Three leads to a rear motor run in the open along the top of a boom tube, between two fairings. They need a roof against sun, wet and branches.

The tube is 22 mm in diameter and is not to be drilled. Take its axis as datum. The leads are 3, 2 and 3 mm thick and lie side by side, 9.2 mm wide in all, with their tops 14.5 mm above the axis. The fairings' faces stand 130 mm apart. Each has a notch in its top, 13.3 mm wide and 5.15 mm deep lengthwise, open towards the gap.

The rear fairing can turn on the tube until the glue sets, so your piece must also line it up with the front one. Apart from handling there is no load. It sits in the airflow, so keep it low. Twenty a year.

At 20 a year a small channel with a curved foot does not justify a mould, so it is powder-printed in PA12 and painted against the sun.

The inside is 11 wide and its roof is 15.2 above the tube's axis, which leaves 0.9 beside the leads and 0.7 above them. Walls and roof are 1 mm, enough for a piece that only sees handling. The outside is therefore 13 wide and stands just 5.2 above the tube.

The feet of the walls are cut to a radius of 11.15, so they follow the tube with 0.15 for glue and need no screws.

The length is 140: the 130 gap plus 5 in each notch. With 0.15 play a side in the notches, the cover sets the rear fairing's angle while everything is bonded. The upper edges are rounded.

The model, in CadQuery:

```python
"""Cable cover. It roofs the rear motor's leads between the front fairing (saddle) and the rear one (nacelle).

The tube's axis runs along y at z = 321; the fairings' faces are at y = 305 and y = 435."""

import cadquery as cq

BOOM_Z = 321
BOND = 0.15
BOOM = [
    (-492, 3, 317, 320, 323, 0, 9, 2, 2),
    (-478, 10, 312, 320, 329, 0, 9, 2, 2.2),
    (-450, 18, 307, 321, 337, 0, 9, 2.2, 2.6),
    (-420, 23, 305, 321, 343, 0, 9, 2.5, 3),
    (-385, 25, 305, 322, 348, 0, 9, 2.6, 3.4),
    (-330, 25, 305, 326, 352, 0, 9, 2.7, 3.2),
    (-250, 25, 305, 329, 354, 0, 9, 2.8, 3),
    (-70, 24, 305, 329, 354, 0, 9, 2.8, 3),
    (70, 24, 305, 327, 356, 0, 9, 2.8, 3),
    (200, 20, 305, 323, 346, 0, 9, 2.4, 2.6),
    (270, 16, 305, 321, 341, 0, 9, 2.4, 2.1),
    (305, 14, 307, 321, 339, 0, 9, 2.4, 2),
]
SADDLE_REAR_Y = BOOM[-1][0]
NACELLE = [
    (435, 13, 308, 321, 339, 0, 9, 2.4, 2),
    (480, 16, 307, 321, 343, 0, 9, 2.4, 2),
    (530, 19, 307, 321, 346, 0, 9, 3, 2.2),
    (600, 24, 305, 321, 346, 0, 9, 3.2, 4),
    (645, 24, 305, 321, 344, 0, 9, 3.2, 4),
    (672, 18, 307, 321, 339, 0, 9, 2.4, 2.6),
    (700, 13, 308, 321, 334, 0, 9, 2, 2),
]
TUBE_D = 22
TUBE_SEAT = TUBE_D + 2 * BOND
DUCT_W = 11
DUCT_TOP = BOOM_Z + 15.2
DUCT_WALL = 1
DUCT_LAP = 5


def along_boom(d, y0, y1):
    return cq.Workplane("XZ", origin=(0, y0, BOOM_Z)).circle(d / 2).extrude(y0 - y1)


def duct(y0, y1, more=0):
    """The way of the rear motor's leads along the top of the tube."""
    return (
        cq.Workplane("XY", origin=(0, y0, BOOM_Z))
        .box(DUCT_W + 2 * more, y1 - y0, DUCT_TOP + more - BOOM_Z, centered=(True, False, False))
        .edges("|Y and >Z")
        .fillet(2 + more)
    )


ends = SADDLE_REAR_Y - DUCT_LAP, NACELLE[0][0] + DUCT_LAP

result = duct(*ends, DUCT_WALL).cut(duct(*ends)).cut(along_boom(TUBE_SEAT, *ends))
```
